Four of these hold a motor of about 4 kg on top of a closed gearbox, and the fitter drives them from underneath without seeing the thread. Take the seat in the gearbox as zero, with up as positive.

A 1.6 mm spring washer, 8.8 mm across, lies under the head in a pocket 9.6 mm wide and 13 mm deep. The way up is a hole that is 5.5 mm wide at the seat and again at the flange, and up to 7 mm in between. The motor's aluminium flange starts at 37 mm and has an M5 thread right through its 14 mm. Above the flange the space is free for 20 mm, but the motor's body stands 4.5 mm from the screw's axis.

The motor's stall torque of 9.3 N m and the breaker's shocks try to loosen the joint. Service staff must be able to refit the screw. 12,000 a year.

The thread is out of sight at the end of a 37 mm hole, so the screw has to find it by itself. I add a pilot tip, 2.6 mm across and 8.5 mm long. As the tip gets there, the shank still ends where the hole is 6 mm wide, so the screw can lean and its tip stray about 0.8 mm. The tip has just 0.8 mm of room all round in the 4.2 mm thread core, but its end is rounded by 0.5 mm, so it finds the way in from up to 1.3 mm off. It therefore enters first and lines up the thread.

The M5 shank is 55 mm long under the head. With the washer it reaches 16.4 mm past the flange's underside, so all 14 mm of aluminium thread are in use.

The head is a cylinder 8.5 mm across with a 4 mm hexagon socket, since the pocket leaves no room for a spanner.

Heading 23MnB4 wire forms head, socket and tip without cutting, which suits 12,000 a year. The thread is rolled, and the screw is then hardened to class 8.8 and zinc plated.

The model, in build123d:

```python
"""Flange screw. Comes up through the gearbox's cover and case into the motor's flange, and ends in a thin pilot tip.

Drawn upside down: the head is on top and the tip points to -Z. z = 0 is the head's underside, which sits 1.6 below the brief's zero.
"""

from collections import namedtuple
from build123d import *

Screw = namedtuple("Screw", "d pitch length head_d head_h")
FLANGE_SCREW, SCREW_KEY, SCREW_SOCKET = Screw(5, 0.8, 55, 8.5, 5), 4, 2.8  # head and shank
SCREW_TIP_D, SCREW_TIP_L, SCREW_CONE = 2.6, 8.5, 0.8


def turned(profile, radii=()):
    """A body of revolution about Z from (diameter, z) corners; radii: {corner's number: fillet}."""
    corners = [(d / 2, z) for d, z in profile]
    with BuildPart() as body:
        with BuildSketch(Plane.XZ) as section:
            with BuildLine():
                Polyline(corners, close=True)
            make_face()
            for k in radii:
                fillet(section.vertices().sort_by_distance(corners[k])[0], radii[k])
        revolve(axis=Axis.Z)
    return body.part


s = FLANGE_SCREW
with BuildPart() as screw:
    add(turned([(0, s.head_h), (s.head_d, s.head_h), (s.head_d, 0), (s.d, 0), (s.d, SCREW_CONE - s.length), (SCREW_TIP_D, -s.length),
                (SCREW_TIP_D, -s.length - SCREW_TIP_L), (0, -s.length - SCREW_TIP_L)], {1: 0.5, 6: 0.5}))
    with BuildSketch(Plane.XY.offset(s.head_h)):
        RegularPolygon(SCREW_KEY / 2, 6, major_radius=False)
    extrude(amount=-SCREW_SOCKET, mode=Mode.SUBTRACT)

result = screw.part
```
